Two driven wheels move and steer a cleaning robot of 1.85 kg; this is the tread of one of them. Radii are from the wheel's axis.

- Rim: rigid ABS, 43 mm across and 16.5 mm wide, with a ridge 0.8 mm high and 2 mm wide round its middle. The tyre never comes off.
- The axle runs 25 mm above the floor.
- A motor housing of 13.8 mm radius stands 40 mm behind the axle. A gear case lies 0.45 mm beside the rim's outer edge. A fixed hood arches over the wheel, 25.85 mm in radius inside.
- Carries 6.4 N and drives with up to 0.25 N m.
- Must grip smooth, damp floors and short carpet, and catch the edge of a 7 mm sill.
- 60,000 a year.

The axle's height sets the diameter at 50 mm, which leaves 1.2 mm to the motor housing and 0.85 mm to the hood. The gear case is so close that the tyre may be no wider than its rim: 16.5 mm.

It is moulded in TPE straight onto the rim, so there is no fitting and no glue. The rim's ridge keys it against creeping sideways, with 1.4 mm of tread still over it.

Peak torque means 0.25 / 0.025 = 10 N at the floor, more than smooth rubber can pass on under 6.4 N. Blocks 1.3 mm high give it edges to catch a sill or carpet with. There are 26 in each of two rows, 3.2 mm long with gaps of about 2.8 mm. The rows are offset by half a pitch, so one row's block bridges the other's gap and the wheel rolls evenly. The groove between the rows, 1.6 mm wide, is where the mould parts, and each row draws to its own side. The parting line must zigzag there: a flat one would lock steel behind every block, 1.3 mm deep. So each half of the mould reaches through the gaps in its own row and shapes the inner ends of the other row's blocks. Only the blocks' corners overlap, by 0.2 mm at the top and 0.35 mm at the foot, and soft TPE slips past that. The shoulders are bevelled.

The part in CadQuery (millimetres):

```python
"""Tyre."""

import cadquery as cq

DRAFT = 1
WHEEL_D = 50
WHEEL_W = 16.5
HUB_D = 43
BLOCKS = 26
TREAD = 1.3


def turned(points):
    """Revolves a section of (radius, z) about z."""
    return cq.Workplane("XZ").polyline(points).close().revolve(360, (0, 0), (0, 1))


def hub_rim():
    """The rim's face, with the ridge that holds the tyre."""
    return turned([(0, 0), (HUB_D / 2, 0), (HUB_D / 2 + 0.1, WHEEL_W / 2 - 1), (HUB_D / 2 + 0.8, WHEEL_W / 2 - 1), (HUB_D / 2 + 0.8, WHEEL_W / 2 + 1), (HUB_D / 2 + 0.1, WHEEL_W / 2 + 1), (HUB_D / 2, WHEEL_W), (0, WHEEL_W)])


root, row = WHEEL_D / 2 - TREAD, WHEEL_W / 2 - 0.8
tyre = turned([(0, 0), (root - 0.2, 0), (root, WHEEL_W / 2), (root - 0.2, WHEEL_W), (0, WHEEL_W)])

# Two rows of tread blocks, half a pitch apart
upper = (
    cq.Workplane("XY")
    .workplane(offset=WHEEL_W - row)
    .polarArray(root + 0.4, -90 + 180 / BLOCKS, 360, BLOCKS)
    .rect(2.4, 3.2)
    .extrude(row, taper=DRAFT)
)
lower = upper.rotate((0, 0, 0), (0, 0, 1), 180 / BLOCKS).mirror("XY", (0, 0, WHEEL_W / 2))
envelope = turned([(0, 0), (WHEEL_D / 2 - 0.9, 0), (WHEEL_D / 2 - 0.1, 1.2), (WHEEL_D / 2, row), (WHEEL_D / 2, WHEEL_W - row), (WHEEL_D / 2 - 0.1, WHEEL_W - 1.2), (WHEEL_D / 2 - 0.9, WHEEL_W), (0, WHEEL_W)])

tyre = tyre.union(upper.union(lower).intersect(envelope)).cut(hub_rim())

result = tyre
```
